Design the beam that carries one guide rail through the 1,200 mm end module of a welded machine bed. It rests on two upright plates, 10 mm thick, 125 mm from either end, and lies against the bed's side wall. Measured from the wall's inner face, the rail's seat bar is 60 mm wide, 19.5 mm thick once machined, and centred at 85 mm; on one side of the bed a 20 mm trip bar is centred at 126 mm, and it needs the same top face. Two guide blocks, 660 mm apart, each press down with up to 3 kN. The rail may sink by no more than 0.05 mm. The seat is machined after the bed has been welded and stress-relieved. The beam may be up to 220 mm high. Twelve a year.

Stiffness settles this beam, since 3 kN is little for the steel. I use S235 rectangular hollow section, 150 × 200 × 8, standing upright and sawn square to 1,200 mm. It welds well and comes ready-made.

Between the supports it spans 950 mm. With a second moment of 30 × 10⁶ mm⁴, one block at mid-span bends it by 3,000 × 950³/(48 × 210,000 × 30 × 10⁶), about 0.01 mm. The top wall matters more: the rail stands near its middle, so the wall dips between the two sides. Alone, 150 mm of its length would dip 0.03 mm with rigid corners but 0.13 mm with hinged ones, and the 8 mm side walls hold them only partly. So the seat bar has to help: welded along both edges, it stiffens the 60 mm under the rail. Measured to the middle of each side wall, it leaves 51 mm of bare wall toward the bed's wall and 31 mm on the other side, which take 1,290 N and 1,710 N of the 3 kN. Even with hinged corners they bend by 1,290 × 51³/(3 × 210,000 × 6,400) = 0.042 mm and 1,710 × 31³/(3 × 210,000 × 6,400) = 0.013 mm. The rail, between them, sinks by 0.43 × 0.042 + 0.57 × 0.013, about 0.03 mm, and the bar spreads the load further along the beam. Together that stays within 0.05 mm.

The 150 mm width reaches past the trip bar, whose far edge is at 136 mm. As drawn, the flat top ends at 134 mm, where the 16 mm corner radius begins, so the bar's last 2 mm stand about 0.1 mm clear of the steel. EN 10219 allows this wall a radius of up to 24 mm; then the flat ends at 126 mm and the gap at the bar's edge is about 2 mm. The bar is clamped level, and the weld fills either gap.

The trip bar's near edge is at 116 mm, only 1 mm from the seat bar, which leaves no room for a fillet weld on the seat bar's edge. There the seat bar must get a 6 mm bevel along its lower edge, welded flush before the trip bar goes on. The beam has no holes; everything is welded to it, and accuracy comes from machining the seat later.

CAD program (FreeCAD, mm):

```python
"""Short side beam. z runs along it from one end and y is up; x = 0 is its middle, 75 mm from the wall's inner face."""

import FreeCAD as App
import Part
from FreeCAD import Vector


def rounded_bar(width, height, radius, length):
    """Solid bar along z, centred on x and y, with its long edges rounded."""
    bar = Part.makeBox(width, height, length, Vector(-width / 2, -height / 2, 0))
    corners = [e for e in bar.Edges if e.BoundBox.ZLength > length / 2]
    return bar.makeFillet(radius, corners)


def box_section(width, height, wall, length):
    """Rectangular hollow section, EN 10219."""
    outer = rounded_bar(width, height, 2 * wall, length)
    inner = rounded_bar(width - 2 * wall, height - 2 * wall, wall, length)
    return outer.cut(inner)


SHORT_MODULE = 1200  # the bed's end module
SIDE_BEAM = (150, 200, 8)


def make_side_beam(length):
    return box_section(*SIDE_BEAM, length)


result = make_side_beam(SHORT_MODULE)
Part.show(result)
```
